Two of these, facing each other across y = 0, lock a dog buckle. Take x toward the fixed half, y outward.

- Pivot: a 5.5 mm journal, 2.2 mm long, at x = 8.5, y = 5.5.
- Fixed barb: its face starts at x = 21.2, y = 1.9 and leans 13 degrees toward higher x as y grows. Its crest is at y = 4.25, and its point at x = 16.8.
- A spring, 3 mm in diameter and 11 mm long, sits between both arms at x = 1.55 and pushes them apart there with about 5 N.
- A plastic flank with its inside at y = 14.6 presses inward near x = 3 by about 1.3 mm to release.
- The fixed half's case encloses the arms from x = 13.4 on, and stops their backs at about y = 11.1 when they swing out.

The spring must not load the flank at rest. The latch has to snap shut by itself. Each arm holds 200 N steadily and 980 N in test, in the wet. Make 80,000 a year.

A flat lever blanked from 2 mm hard-rolled 301. In the pull test the hook's root, 4.15 mm wide, takes 980 N at a lever of about 3.3 mm: 563 MPa in bending plus 118 in tension. Only hard strip stands that.

The hook face leans 13 degrees to match the barb, so a pull draws it in. It is shaved, and stands 0.4 mm behind the barb so that the hook can drop in freely. After rounding, hook and barb overlap by about 2 mm, of which about 1.2 mm is flat and bears. The nose is ramped right up to the crest, with no flat on which the latch could rest half-shut, and is chamfered on both faces.

At rest the two arms meet heel to heel at y = 0 and so carry the spring's push themselves. The button stops 0.15 mm short of the flank. A small lip and the edge of the boss hold the spring's end.

The pivot hole is 5.55 mm, which leaves the journal a play of 0.025 mm to a side to swing in. The spring pushes the arm outward by this play, and as the heels stay together, the button rises by about 0.05 mm and stays 0.1 mm clear. A hole of 5.65 mm would be too loose: with 0.075 mm to a side, the button would rise by about 0.14 mm. Hardly anything would be left of its 0.15 mm gap, so with ordinary tolerances the spring could load the flank at rest.

The model, in OpenSCAD:

```openscad
// Latch arm.

$fn = 96;

PLATE = 2;
CATCH_X = 21.2;
STEM_Y = 1.9;
HOOK_Y = 1.85;
SHANK_Y = 4.55;
UNDERCUT = 13;
OVERTRAVEL = 0.4;
TIP_R = 0.3;
THROAT_R = 0.6;
LEAD_ANGLE = 30;
LEAD_IN = 0.8;
PIVOT_X = 8.5;
PIVOT_Y = 5.5;
JOURNAL = 5.5;
BOSS_R = 5.25;
BUTTON_X = 2.8;
BUTTON_R = 2;
BUTTON_GAP = 0.15;
HEEL_X = 15;
BACK_Y = 8.7;
NOSE_X = 26.2;
SPRING_X = 1.55;
SPRING_D = 3;
SPRING_L = 11;
LIP = 1;
COVER_INSIDE = 29.2;

function unit(v) = v / norm(v);

function xy(p) = [p.x, p.y];

// The points of the arc that rounds a corner between its two neighbours.
function rounded(before, corner, after, r) =
    let (
        back = unit(before - corner),
        ahead = unit(after - corner),
        half = acos(back * ahead) / 2,
        start = corner + back * r / tan(half),
        centre = corner + unit(back + ahead) * r / sin(half),
        from = atan2(start.y - centre.y, start.x - centre.x),
        sweep = sign(cross(ahead, back)) * (180 - 2 * half),
        steps = max(1, ceil(abs(sweep) * $fn / 360))
    )
    [for (k = [0:steps])
        let (a = from + sweep * k / steps)
        centre + r * [cos(a), sin(a)]];

// A closed outline from its corners [x, y, radius].
module outline(corners) {
    n = len(corners);
    polygon([for (i = [0:n - 1])
        each rounded(
            xy(corners[(i + n - 1) % n]),
            xy(corners[i]),
            xy(corners[(i + 1) % n]),
            corners[i].z
        )]);
}

// Chamfers both faces at the front end of the plate.
module lead_in(x) {
    run = LEAD_IN / tan(LEAD_ANGLE);

    module wedge() {
        rotate([90, 0, 0])
            linear_extrude(height = 2 * COVER_INSIDE, center = true)
                polygon([
                    [x - 2 * run, PLATE + LEAD_IN],
                    [x + run, PLATE - 2 * LEAD_IN],
                    [x + run, PLATE + LEAD_IN]
                ]);
    }

    difference() {
        children();
        wedge();
        translate([0, 0, PLATE])
            mirror([0, 0, 1])
                wedge();
    }
}

// A point of the barb's undercut face, or of the hook's, which stands a gap behind it.
function on_face(y, gap = 0) = [CATCH_X + gap + (y - STEM_Y) * tan(UNDERCUT), y];

ARM_HOLE = JOURNAL + 0.05;  // close, as the spring takes up the play and lifts the button toward the flank
BUTTON_Y = COVER_INSIDE / 2 - BUTTON_GAP;
SEAT_Y = SPRING_L / 2;
LIP_X = SPRING_X - SPRING_D / 2 - 0.15;
ARM_THROAT = [
    [CATCH_X - 2, SHANK_Y, 3],
    [each on_face(SHANK_Y, OVERTRAVEL), THROAT_R],
    [each on_face(HOOK_Y, OVERTRAVEL), TIP_R]
];
ARM_OUTLINE = [
    // boss
    [PIVOT_X - BOSS_R, SEAT_Y, 0.2],
    [PIVOT_X - BOSS_R, PIVOT_Y - BOSS_R, BOSS_R - 0.25],
    // the two heels meet, and take the spring's preload
    [HEEL_X - 3, PIVOT_Y - BOSS_R, 2],
    [HEEL_X - 2, 0, 2],
    [HEEL_X + 0.5, 0, 1],
    [HEEL_X + 1, STEM_Y, 2],
    // the hook is ramped right up to its crest
    each ARM_THROAT,
    [NOSE_X, SHANK_Y + 0.2, 1],
    [NOSE_X, BACK_Y - 2, 1],
    // its back stops on the case
    [CATCH_X + 1, BACK_Y, 3],
    [PIVOT_X + BOSS_R, BACK_Y, 1],
    [PIVOT_X + 2.5, PIVOT_Y + BOSS_R, 4],
    // button
    [BUTTON_X + BUTTON_R + 1, PIVOT_Y + BOSS_R, 1.5],
    [BUTTON_X + BUTTON_R - 0.5, BUTTON_Y, BUTTON_R],
    [BUTTON_X - BUTTON_R + 0.3, BUTTON_Y, BUTTON_R],
    // the spring sits between lip and boss
    [LIP_X - LIP, SEAT_Y + 1, 3],
    [LIP_X - LIP, SEAT_Y - LIP, 0.4],
    [LIP_X, SEAT_Y - LIP, 0.4],
    [LIP_X, SEAT_Y, 0.2]
];

module arm() {
    lead_in(NOSE_X)
        linear_extrude(height = PLATE)
            difference() {
                outline(ARM_OUTLINE);
                translate([PIVOT_X, PIVOT_Y])
                    circle(d = ARM_HOLE);
            }
}

arm();
```
